This is the visible skin of a machine's front left corner, 170 mm wide between the machine's side and its feeder bay. Heights are from the floor, depths from the machine's front plane. It starts 700 mm up and must lie in the front plane beside a sill that ends at 752 mm. It finishes level with the roof at 1,405 mm, where the roof sheet begins 265.75 mm back. In between it stands beside a transparent hood, whose front leans back 10.5° between about 1,200 and 1,350 mm. Two flat side walls will be welded inside it along both edges and carry all the fixings. An operator may lean on it with 200 N. It is used indoors, and 300 are made yearly.

An unbroken skin looks better than a jointed one and has no seam to fill, so front, slope and top are one strip of 1.9 mm DC01. It is laser-cut, bent once, rolled once, and powder-coated after welding.

The lower face rises upright past the sill to a knee at 915 mm. From there it leans back 10.5°, parallel to the hood, which brings the top 91 mm back (490 × tan 10.5°). The slope passes into the roof with an outside radius of 40 mm, so there is no sharp corner where people bend over the machine. The top ends 264.25 mm back, leaving a 1.5 mm joint to the roof sheet.

With 200 N in the middle, taken as merely resting on both walls, a 170 mm length sees about 83 MPa, which the steel bears. The skin has no holes, because the walls take the screws.

The model, in FreeCAD:

```python
"""Left cheek. z = 0 is the floor, y = 0 lies 625 behind the machine's front plane, and x = 0 is the middle of its width."""

import math

import FreeCAD as App
import Part
from FreeCAD import Vector

UP = Vector(0, 0, 1)
SHEET = 1.9
HALF = 685
FRONT = -625
WAIST = 700
KNEE = 915
ROOF = 1405
LEAN, CROWN = 10.5, 40  # the cheeks' slope, and the radius where they meet the roof
BROW = FRONT + (ROOF - KNEE) * math.tan(math.radians(LEAN))
BAY = (-515, 415)
SEAMS, GAP = (-360, 320), 0.75


def outline(x, corners):
    """A face at x through corners (y, z, radius)."""
    points = [Vector(x, y, z) for y, z, radius in corners]
    bends = []
    for i, point in enumerate(points):
        radius = corners[i][2]
        if not radius:
            bends.append((point,))
            continue
        back = (points[i - 1] - point).normalize()
        ahead = (points[(i + 1) % len(points)] - point).normalize()
        half_angle = back.getAngle(ahead) / 2
        reach = radius / math.tan(half_angle)
        middle = (back + ahead).normalize() * (radius / math.sin(half_angle) - radius)
        bends.append((point + back * reach, point + middle, point + ahead * reach))

    edges = []
    for i, bend in enumerate(bends):
        edges.append(Part.LineSegment(bends[i - 1][-1], bend[0]).toShape())
        if len(bend) == 3:
            edges.append(Part.Arc(*bend).toShape())
    return Part.Face(Part.Wire(edges))


def faces_of_strip(points, t, radii=None):
    """Both faces of bent sheet whose metal lies to the left of the points; the inside radii are one thickness unless given."""
    ways = [(Vector(*b, 0) - Vector(*a, 0)).normalize() for a, b in zip(points, points[1:])]
    near, far = [], []
    for point, before, after, r in zip(points, [ways[0], *ways], [*ways, ways[-1]], [0, *(radii or [t] * (len(points) - 2)), 0]):
        mitre = UP.cross(before + after) * (t / (1 + before.dot(after)))
        outer, inner = (r + t, r) if r else (0, 0)
        turns_left = before.cross(after).z > 0
        near.append((*point, outer if turns_left else inner))
        far.append((point[0] + mitre.x, point[1] + mitre.y, inner if turns_left else outer))
    return near, far


CHEEK_LINE = faces_of_strip([(SEAMS[0] - GAP, ROOF), (BROW, ROOF), (FRONT, KNEE), (FRONT, WAIST)], SHEET, [CROWN - SHEET, SHEET])

cheek = outline(-HALF, CHEEK_LINE[0] + CHEEK_LINE[1][::-1]).extrude(Vector(BAY[0] + HALF, 0, 0))

result = cheek
Part.show(result)
```
